A motor's power lead enters through a small metal hood on top of the housing. Water must not get in under the hood, along the cable or at the screws, and the wires must not chafe. Datum: the housing's flat top, x counted from the hood's mouth.

- Hood: sole 28 x 20.5, seated metal on metal, with a recess 0.8 deep for a seal.
- Cable 7.5 across, its axis 4.8 up. For the first 4.6 the hood's tunnel is an arch of 4.7 radius round that axis, open downward.
- A hexagonal ferrule, 8.4 across flats, sits on the cable from x = 6.7 to 10.1.
- Two M3 screws at x = 10, 9.9 either side.
- Lead slot in the housing: 11 x 5, long way across, at x = 14, through a wall 3.8 thick at the middle and, as the bore is round, 4.2 at the slot's ends. Four wires of 1.8 pass it side by side.
- An M3 set screw that holds the stator sits flush in a hole through the housing, at x = 3 on the centreline. Water must not get in there either.
- IP65, frame up to 100 °C.
- 20,000 a year.

Four leak paths and one sharp edge lie within 20 mm. Separate seals would leave joints between them, so one nitrile moulding covers them all but the way down the hood's screws, which a soft aluminium washer closes under each head.

The flat part is 1 thick. The hood's 0.8 recess sets its squeeze at 20%, however hard the screws are pulled. It is 15 wide round the tunnel, with an eye of 5.6 round each screw.

At the mouth a grommet 4.3 long fills the arch. It is 0.15 larger in radius than the tunnel, and its hole is 0.2 smaller in radius than the cable, so closing the hood presses it both ways. Under it the flat part covers the stator's set screw, whose hole begins 1.5 behind the mouth.

The ferrule's underside lies only 0.6 above the housing, lower than the gasket's top, so a window of 4.4 x 7.5 lets it through.

Below, a bush 3.8 long lines the lead slot, over the wall's full depth at the middle. At the slot's ends the last 0.4 of the wall stays bare, but its edge stands 0.9 back from the bush's hole, so wires that run on downward do not reach it. Its wall is 0.9, which leaves 9.2 x 3.2 for the four wires.

At 100 °C nitrile is near its limit, so ageing needs a test.

The part in build123d (millimetres):

```python
"""Power seal."""

from math import cos, radians, sin, tan
from build123d import *

CORE_DRAFT = 3
LEAD_SLOT, LEAD_SLOT_AT = (11, 5), 83.5
M3_HOLE = 3.4
POWER_HOOD_AT = 69.5
HOOD_SCREW = (10, 9.9)
HOOD_SEAL_T = 1
GASKET_W = 15
GASKET_EYE = 5.6
GASKET_LAND = 2
ARCH_R = 4.7
CABLE_H = 4.8
GROMMET_L = 4.6
GROMMET_SQUEEZE, GROMMET_GRIP = 0.15, 0.2  # a side, from the hood and on the jacket
FERRULE_X = 6.7
FERRULE_L = 3.4
BUSH_WALL, BUSH_L = 0.9, 3.8  # lines the lead hole
POWER_ROOM = [(12, CABLE_H + ARCH_R), (16.8, 6), (17.3, 0)]
POWER_CABLE_D = 7.5


def arch(r):
    """Section of a hood's tunnel: round above the cable, and opening toward the sole."""
    y, z = r * cos(radians(CORE_DRAFT)), CABLE_H + r * sin(radians(CORE_DRAFT))
    foot = y + z * tan(radians(CORE_DRAFT))
    with BuildSketch(Plane.YZ, mode=Mode.PRIVATE) as section:
        with BuildLine():
            ThreePointArc((y, z), (0, CABLE_H + r), (-y, z))
            Polyline((-y, z), (-foot, 0), (foot, 0), (y, z))
        make_face()
    return section.sketch.face()


def gasket_outline(room, grow):
    """A land round the tunnel and an eye round each screw."""
    with BuildSketch(mode=Mode.PRIVATE) as outline:
        with Locations((-4 * grow, 0)):
            RectangleRounded(room[-1][0] + GASKET_LAND + 5 * grow, GASKET_W + 2 * grow, 0.6 + grow, align=(Align.MIN, Align.CENTER))
        with Locations((HOOD_SCREW[0], 0)):
            SlotCenterToCenter(2 * HOOD_SCREW[1], GASKET_EYE + 2 * grow, rotation=90)
    return outline.sketch


def lead_hole(x, size, less, z):
    with BuildSketch(Plane((x, 0, z)), mode=Mode.PRIVATE) as hole:
        if size[0] > size[1]:
            SlotOverall(size[0] - 2 * less, size[1] - 2 * less, rotation=90)
        else:
            Circle(size[0] / 2 - less)
    return hole.sketch


room = POWER_ROOM
window_at = LEAD_SLOT_AT - POWER_HOOD_AT
window = LEAD_SLOT
cable = POWER_CABLE_D

with BuildPart() as seal:
    with BuildSketch():
        add(gasket_outline(room, 0))
        with Locations(*[(HOOD_SCREW[0], side * HOOD_SCREW[1]) for side in (-1, 1)]):
            Circle(M3_HOLE / 2, mode=Mode.SUBTRACT)
        with Locations((FERRULE_X + FERRULE_L / 2, 0)):
            RectangleRounded(FERRULE_L + 1, cable, 0.5, mode=Mode.SUBTRACT)  # clears the ferrule
    extrude(amount=HOOD_SEAL_T)
    extrude(lead_hole(window_at, window, 0, 0), amount=-BUSH_L, taper=0.5)
    extrude(lead_hole(window_at, window, BUSH_WALL, HOOD_SEAL_T), amount=-BUSH_L - HOOD_SEAL_T, taper=-0.5, mode=Mode.SUBTRACT)
    extrude(Pos(0.3, 0, 0) * arch(ARCH_R + GROMMET_SQUEEZE), amount=GROMMET_L - 0.3, dir=(1, 0, 0))
    with BuildSketch(Plane.YZ):
        with Locations((0, CABLE_H)):
            Circle(cable / 2 - GROMMET_GRIP)
    extrude(amount=GROMMET_L, mode=Mode.SUBTRACT)

result = seal.part
```
